The tail of a dental turbine's spindle needs a part that guides the chuck's plunger, keeps it from coming out and clamps a 0.2 mm strip against a step. From the strip's rear face, the spindle's 2.700 to 2.703 mm bore runs back 1.7 mm to its end, where the steel wall around it is 0.23 mm thick. A precision bearing sits outside it as far as 1.16 mm, and its seat must not be swollen.

The plunger has a 2.06 mm stem and, in front, 45° coned backs that spread to 2.3 mm; a spring pushes them rearward with 1.3 N at rest. Yearly volume is 10,000. The rotor is steam sterilised and reaches 500,000 rpm.

Only the last 0.54 mm of the bore lies behind the bearing, so the press fit has to live there. I put a 2.71 mm land, 0.5 mm long, at the rear end. The rest of the ring is 2.69 mm: it pilots the press and reaches the strip without loading the spindle under the bearing.

The bore is 2.08 mm, which gives the stem 0.02 mm of play before pressing. Under the land, the press fit closes the bore by about 0.003 mm at its lightest and about 0.01 mm at its tightest, where the soft ring yields. The stem keeps 0.01 to 0.017 mm of play there. At the front a 0.1 mm chamfer matches the plunger's coned backs, so the spring centres the plunger as it returns.

Stainless 303 is soft enough to turn to size and needs no hardening at these loads. Bore, chamfer and outside are cut in one holding, since any error between them would put the plunger off the axis. The land is held to 2.710 to 2.717 mm, for 0.007 to 0.017 mm of interference.

The part in CadQuery (millimetres):

```python
"""Retaining ring. Pressed in behind the bearing until it clamps the strip. It guides the plunger and keeps it in.
Z = 0 is the ring's rear end, and z points forward to the strip."""

import cadquery as cq

CHAMFER = 0.1
FIT = 0.01  # a pressed land is this much over its bore, and a pilot this much under
TAIL_BORE = 2.7
RETAINER_BORE, RETAINER_L, RETAINER_LAND = 2.08, 1.7, 0.5  # bored

result = (
    cq.Workplane("XY")
    .circle((TAIL_BORE + FIT) / 2)
    .extrude(RETAINER_LAND)
    .faces(">Z")
    .workplane()
    .circle((TAIL_BORE - FIT) / 2)
    .extrude(RETAINER_L - RETAINER_LAND)
    .faces(">Z")
    .workplane()
    .hole(RETAINER_BORE)
    .faces(">Z")
    .edges(cq.selectors.RadiusNthSelector(0))
    .chamfer(CHAMFER)
)
```
